Background: this is the right-hand landing skid of a spraying drone that weighs 26.7 kg full. Coordinates are in mm from the floor under the rotor centre: x rearward, y right, z up.

- Front top: a 20.1 mm socket. Its axis passes (-241, 113, 316), rising along (0.43, -0.51, 0.74), and the bore is open at the top; the skid reaches 26 up it from there. A level M4 bolt crosses it 14 up.
- Two collars for 20 mm round, both at y 219: one at (-203, z 13), level to 0.3°, whose underside is the front foot; one at (-315, z 127), where the skid slopes down and rearward at 65°.
- Rear top: two saddles for 20 mm round at x 84 and 120, y 133, z 296, in line lengthwise.
- The skid itself touches the floor near x 393.
- A hard landing pushes up with 455 N at the front foot and 235 N at the rear.
- It is washed down often; 300 a year.

Socket, collars and saddles all take 20 mm round, so one continuous tube can be leg, runner and tail with no joint to work loose. I use 20 x 1 mm 6061-T4, bent over a mandrel and then aged to T6.

Every bend has a 50 mm centre-line radius, so one die does them all. The bends stop short of each collar and saddle, which therefore grip straight tube.

The section modulus is 270 mm³. At the bend below the front socket, 455 N at 121 mm gives 204 MPa. At the rear saddle, 235 N at 280 mm gives about 245 MPa if the runner takes no share. The alloy yields near 275 MPa, so a harder landing leaves a bend.

The runner falls 0.29° rearward, so that the bare tail and the thicker front collar reach the floor together. Both ends lie above the runner, so without a drain wash water that gets in would stay there, up to 160 g in the runner alone. A 4 mm hole at x 385, the runner's low end, lets it out. At the very bottom the floor would close this hole, so it is turned 30° inboard; about 0.4 mm of water stays below its edge. The only other hole is the 4.5 mm one for the socket's bolt.

The part in build123d (millimetres):

```python
"""Right skid."""

import math
from build123d import *

ARM_Z = 341  # height of the arm axes
CLEAR = {3: 3.4, 4: 4.5, 5: 5.5, 6: 6.6}
HINGE_H = 50
RAIL_T = 2
FLOOR_Z = ARM_Z - HINGE_H / 2
RAIL_Y = 121
RAIL_OUT = RAIL_Y + RAIL_T
SKID_D, SKID_WALL, SKID_R, TRACK, SKID_Z = 20, 1, 50, 438, 13
SKID_SLOPE = 0.29  # collars and tails stand on the floor together
LEG_ROOT, KNEE, HEEL_X, TAIL_X, SADDLE_Z, TAIL_BEND_X, TAIL_END_X = (-241, 113), (-331, 161), -261, 530, 296, 178, 73
LEG_DEPTH = 26
LEG_BOLT = 14
COLLAR_X = -203
SKID_DRAIN_X, SKID_DRAIN_D, SKID_DRAIN_TURN = 385, 4, 30  # at the runner's low end, turned inboard so that the floor doesn't close it


def tan(degrees):
    return math.tan(math.radians(degrees))


def spot(place, *point):
    return (place * Pos(*point)).position


def bent_tube(points, d, thickness, radius):
    with BuildPart() as tube:
        with BuildLine() as path:
            FilletPolyline(*points, radius=radius)
        with BuildSketch(Plane(points[0], z_dir=Vector(points[1]) - Vector(points[0]))):
            Circle(d / 2)
            Circle(d / 2 - thickness, mode=Mode.SUBTRACT)
        sweep(path=path.wire())
    return tube.part


SADDLE_Y = RAIL_OUT + SKID_D / 2
LEG_WAY = Vector(LEG_ROOT[0] - KNEE[0], LEG_ROOT[1] - TRACK / 2, FLOOR_Z - KNEE[1]).normalized()  # up the right leg
LEG_LEAN = math.degrees(math.acos(LEG_WAY.Z))
HEEL_Z, TAIL_Z, SKID_DRAIN_Z = (SKID_Z + (COLLAR_X - x) * tan(SKID_SLOPE) for x in (HEEL_X, TAIL_X, SKID_DRAIN_X))


def leg_foot(side):
    """On the bottom plate where a leg comes through, with x the way the leg leans."""
    return Pos(LEG_ROOT[0], side * LEG_ROOT[1], FLOOR_Z) * Rot(0, 0, math.degrees(math.atan2(side * LEG_WAY.Y, LEG_WAY.X)))


def leg_axis(side):
    return leg_foot(side) * Rot(0, LEG_LEAN, 0)


def skid_path(side):
    y = TRACK / 2
    points = [tuple(spot(leg_axis(1), 0, 0, LEG_DEPTH)), (KNEE[0], y, KNEE[1]), (HEEL_X, y, HEEL_Z), (TAIL_X, y, TAIL_Z), (TAIL_BEND_X, SADDLE_Y, SADDLE_Z), (TAIL_END_X, SADDLE_Y, SADDLE_Z)]
    return [(x, side * y, z) for x, y, z in points]


side = 1

with BuildPart() as tube:
    add(bent_tube(skid_path(side), SKID_D, SKID_WALL, SKID_R))
    with Locations(leg_axis(side) * Pos(0, 0, LEG_BOLT) * Rot(90, 0, 0)):
        Cylinder(CLEAR[4] / 2, 2 * SKID_D, mode=Mode.SUBTRACT)
    with Locations(Pos(SKID_DRAIN_X, side * TRACK / 2, SKID_DRAIN_Z) * Rot(-side * SKID_DRAIN_TURN, 0, 0)):  # drain, through the lower wall only
        Cylinder(SKID_DRAIN_D / 2, SKID_D, align=(Align.CENTER, Align.CENTER, Align.MAX), mode=Mode.SUBTRACT)

result = tube.part
```
